- Closes the top of a hand-moved swivel joint and sets its friction springs.
- Datum: the shoulder on the joint's spindle. Above it the stainless spindle has an M32 x 1.5 thread; the shoulder is 34 mm across.
- A circlip groove starts 9 mm above the shoulder. The circlip is the second hold.
- Below: three nested wave springs, 41.6 mm outside and 35 mm inside, about 75 N each. They must be at working height when the nut is home.
- In some joints an arm of up to 15 kg hangs on the nut.
- All of it lies in a round pocket of 53 mm, reached only from above, with hand tools.
- Dry, indoors. 600 a year.

The nut goes home on the shoulder, so the spring load is set by the parts and not by the fitter's feel. Its height is 9 mm, exactly what lies between shoulder and circlip.

Brass runs on a stainless thread without galling, and cuts quickly from bar. The load is small: about 225 N from the springs, which is also enough to carry a hanging arm's 150 N. The nut is turned and threaded, then its hexagon is milled.

The flange is 45 mm across and 4 mm thick. It covers the 41.6 mm springs all round and stays 4 mm clear of the pocket's wall. The hexagon is 36 mm across flats, which leaves 2 mm of brass over the thread. Its corners measure 41.6 mm, so there are 5.7 mm each side for the wall of a socket.

CAD program (CadQuery, mm):

```python
"""Ring nut."""

import math

import cadquery as cq

THREAD = 32
WASHER = 45
FLATS = 36
NUT_H = 9
NUT_FLANGE = 4


def prism(flats, height):
    return cq.Workplane("XY").polygon(6, flats / math.cos(math.pi / 6)).extrude(height)


nut = (
    cq.Workplane("XY")
    .circle(WASHER / 2)
    .extrude(NUT_FLANGE)
    .union(prism(FLATS, NUT_H))
    .cut(cq.Workplane("XY").circle(THREAD / 2).extrude(NUT_H))
)

result = nut
```
